At a robot's shoulder a cable harness makes a bend in the open, and it needs a cover. The harness is 19 mm thick and tied to a steel plate 5 mm thick. The plate has two round ends of 83 and 36 mm radius, 186 mm apart, joined by slightly hollow sides. Measure from the plate's back face, at the centre of the large end.

Three M4 threaded spacers end 43 mm up, 44 mm from that centre, at 60°, 180° and 300° from the line to the small end. The tallest thing inside reaches 39 mm. The lower arm turns 4 mm behind the back face, so nothing may stand out there. A 14 mm air hose is to be tied to the outside by an M5 screw, 184 mm along and 5 mm to one side.

The cover keeps off cardboard dust and knocks, is seen by everyone, and should be yellow. It comes off for service. 1,000 a year, at low tool cost.

For 1,000 covers a year an injection mould is hard to pay for, and painted sheet steel would need a deep drawn shape. Yellow ABS sheet, vacuum-formed over one tool, then trimmed and drilled, needs no paint.

The outline follows the plate 4 mm outside it: 87 and 40 mm radii on the same centres. With a 3 mm wall that leaves 1 mm round the plate at its back face, and the rim ends level with that face, clear of the arm. The sides lean in by 5° to release from the tool, and the top edge is rounded to 22 mm so that the sheet draws without a sharp corner.

The height is 46 mm, so the inside rests on the spacers at 43 and clears the 39 mm contents. Three 4.5 mm holes take the M4 screws, and a 5.5 mm hole near the small end takes the hose's screw. A shallow round dimple marks the large end.

CAD program (CadQuery, mm):

```python
"""Shoulder cover."""

import math
import cadquery as cq

SHOULDER_X, SHOULDER_Z = 75, 425
TURRET_PARTING = 256
SNOUT_X = -3
COVER_H = 46
COVER_WALL = 3
COVER_EDGE = 22
# head radius, tail radius, length between their centres, flank radius
SHOULDER_OUTLINE = (87, 40, math.hypot(SNOUT_X - SHOULDER_X, TURRET_PARTING - SHOULDER_Z), 600)

COVER_POSTS_PCD = 88
COVER_DRAFT = 5
DIMPLE_D = 46
DIMPLE_H = 3


def teardrop(outline, inset):
    """Two round ends, joined by hollow flanks that are tangent to both."""
    head, tail, length, flank = outline
    a, b = head + flank, tail + flank
    x = (a * a - b * b + length ** 2) / (2 * length)
    hub, end = cq.Vector(x, math.sqrt(a * a - x * x), 0), cq.Vector(length, 0, 0)
    p = hub * ((head - inset) / a)
    q = end + (hub - end) * ((tail - inset) / b)
    waist = hub + ((p + q) * 0.5 - hub).normalized() * (flank + inset)
    return (
        cq.Workplane("XY")
        .moveTo(p.x, p.y)
        .threePointArc((inset - head, 0), (p.x, -p.y))
        .threePointArc((waist.x, -waist.y), (q.x, -q.y))
        .threePointArc((length + tail - inset, 0), (q.x, q.y))
        .threePointArc((waist.x, waist.y), (p.x, p.y))
        .close()
    )


def cover_form(outline, wall=0):
    """The outside of a cable cover; with wall, its inside."""
    r = (DIMPLE_D - 2 * DIMPLE_H + wall * 0.8) / 2
    floor = COVER_H - wall - DIMPLE_H
    depth = COVER_H + 1 - floor
    dimple = cq.Solid.makeCone(r, r + depth, depth, cq.Vector(0, 0, floor))
    return (
        teardrop(outline, wall)
        .extrude(COVER_H - wall, taper=COVER_DRAFT)
        .faces(">Z").edges().fillet(COVER_EDGE - wall)
        .cut(cq.Workplane(obj=dimple))
    )


TAIL_MOUNT = (184, -5)

result = (
    cover_form(SHOULDER_OUTLINE)
    .cut(cover_form(SHOULDER_OUTLINE, COVER_WALL))
    .copyWorkplane(cq.Workplane("XY", origin=(0, 0, COVER_H)))
    .polarArray(COVER_POSTS_PCD / 2, 60, 360, 3)
    .hole(4.5, 5)
    .pushPoints([TAIL_MOUNT])
    .hole(5.5, 5)
)
```
